Inside a truck's electronics box an aluminium shelf, 6 mm thick, carries the computers. Six small mounts hold it off the box's rear wall, so we need 720 a year. The wall is 3 mm sheet steel, and each mount is fixed to it for good. The shelf goes on last, from the front, with one M6 x 16 screw per mount, and must come off again for service. Between wall and shelf there must be room for the heads of four M12 bolts in the mast, which come through openings in the wall and stand 4.5 mm proud of it. Shelf and modules weigh about 6 kg in all, and the truck shakes them as it drives. Nothing else stands within 20 mm of a mount. The box is closed and dry.

Six mounts share 6 kg, so strength decides nothing here; welding and the screw do. A slice of 18 mm round bar in S235 is sawn to length and tapped M6 right through. It has enough rim for a weld that doesn't reach the thread, and a flat end for the shelf to sit on.

It is 15 mm long, which leaves 10.5 mm between the M12 bolts' heads and the shelf. The M6 x 16 screw passes 6 mm of shelf and has 10 mm of thread in the boss, so it never touches the wall behind. A tapped hole right through is also simpler to make than a blind one, and both ends are alike, so it can't be welded on the wrong way round.

The model, in build123d:

```python
"""Shelf boss."""

from build123d import *

PILLAR_D = 18
SHELF_GAP = 15
TOP = Plane.XY
CUT = Mode.SUBTRACT


def boss(plane, d, start, end, *spots, mode=Mode.ADD):
    """Round bosses from start to end along the plane's normal, at the spots or at its origin."""
    with Locations(*[plane.location * Pos(u, v, (start + end) / 2) for u, v in spots or [(0, 0)]]):
        Cylinder(d / 2, abs(end - start), mode=mode)


def drill(plane, d, *spots, span=(-2500, 2500)):
    """Holes along the plane's normal: right through, or over the span."""
    boss(plane, d, *span, *spots, mode=CUT)


with BuildPart() as spacer:
    boss(TOP, PILLAR_D, 0, SHELF_GAP)
    drill(TOP, 6)

result = spacer.part
```
